- Keeps spilled drinks from running in between a depth camera and the plastic cover it looks through.
- Camera: flat front face, 72 x 18 mm with fully rounded ends.
- Cover: a window of 66 x 12 mm, also round-ended. It runs aslant through the 2.5 mm wall: on the inside its centre lies 1.1 mm off the camera's (0.8 mm upward and 0.8 mm toward one end), on the outside as far the other way.
- Camera face and cover lie parallel, 1.4 mm apart.
- Nothing may stand in the window.
- The camera is fitted before the cover goes on, so the seal must stay in place by itself.
- 6,000 a year.

The seal is a band 3 mm wide all round, centred on the camera's face: 72 x 18 mm outside, 66 x 12 mm inside. Since the window's inner edge lies 1.1 mm off centre, the cover presses on 3 - 1.1 = 1.9 mm of the band at the narrowest, and the ring stays closed. There the foam reaches 1.1 mm past the inner edge, but the window's outer edge reaches 1 mm further still, so the foam stays out of the camera's view. Any wider and it would come nearer the lenses or hang over the camera's edge.

The free choice is the thickness. I take 2 mm closed-cell foam, which the 1.4 mm gap squeezes by 30%. That leaves some pressure if the cover sits a few tenths too far out, without pushing the camera off its aim. Closed cells don't soak up liquid.

The foam is self-adhesive and goes on the camera's face, so the cover can simply be lowered onto it. A steel-rule die cuts both outlines in one stroke.

The part in FreeCAD (millimetres):

```python
"""Camera seal. Between a depth camera's sealed face and the pod."""

import FreeCAD as App
import Part
from FreeCAD import Vector

CAMERA_WINDOW = (66, 12)


def oval(length, width, z=0):
    r = width / 2
    x = length / 2 - r
    return Part.Wire([
        Part.LineSegment(Vector(-x, -r, z), Vector(x, -r, z)).toShape(),
        Part.Arc(Vector(x, -r, z), Vector(x + r, 0, z), Vector(x, r, z)).toShape(),
        Part.LineSegment(Vector(x, r, z), Vector(-x, r, z)).toShape(),
        Part.Arc(Vector(-x, r, z), Vector(-x - r, 0, z), Vector(-x, -r, z)).toShape(),
    ])


SEAL = dict(t=2)  # closed-cell foam
CAMERA = dict(length=72, h=18)


def camera_seal_outline():
    return oval(CAMERA["length"], CAMERA["h"])


seal = Part.Face(camera_seal_outline()).extrude(Vector(0, 0, SEAL["t"]))
window = Part.Face(oval(*CAMERA_WINDOW)).extrude(Vector(0, 0, SEAL["t"]))

result = seal.cut(window)
Part.show(result)
```
